- Identifies a small air gripper, so that its owner can order the right seals and spares.
- Goes on the front of the body, a flat, black anodised face 39 mm wide and 57.15 mm high.
- Datum: middle of the face's lower edge. The label's centre is at 48.5 mm.
- Two hinge-pin holes open in that face, 3.9 mm across, at 15.25 mm either side and 46.55 mm up. They must stay uncovered, since repairs drive the pins out through them.
- Handled with greasy gloves and wiped clean; indoors.
- Applied by hand, 500 a year.

The pin holes set the width. Their inner edges are 13.3 mm from the middle, so a label 25.4 mm wide clears each by 0.6 mm and can stay on during a repair. At 12 mm high it ends 2.65 mm below the top edge of the face.

PET film, 0.2 mm thick, stands wiping and grease better than paper, and its own adhesive saves drilling for screws or rivets. The corners are rounded to 2 mm, because a sharp corner is the first place that a glove lifts.

A blank label would identify nothing, so this one carries the maker's name and, below it, the gripper's type number, in letters at least 2 mm high. They are printed in white, since the black face shows through, on the back of clear film, where wiping can't reach the ink. The print is mirrored there, to read from the front, and the adhesive over it is clear too. At 2 mm high a letter takes about 1.6 mm with its gap, so a line holds 14 and leaves 1.5 mm at each end. The brief gives neither the name nor the number: the lead engineer has to supply both before the labels are printed.

At 500 a year a cutting die isn't worth buying, so the outline is cut by laser.

CAD program (build123d, mm):

```python
"""Label. The origin is the middle of its adhesive side, 48.5 mm above the brief's datum; y points up the face and z out of it."""

from build123d import *

LABEL_W = 25.4
LABEL_H = 12
LABEL_T = 0.2
LABEL_R = 2

# The maker's name and the type number are printed on the adhesive side, mirrored; the ink is too thin to draw
with BuildPart() as label:
    with BuildSketch():
        RectangleRounded(LABEL_W, LABEL_H, LABEL_R)
    extrude(amount=LABEL_T)

result = label.part
```
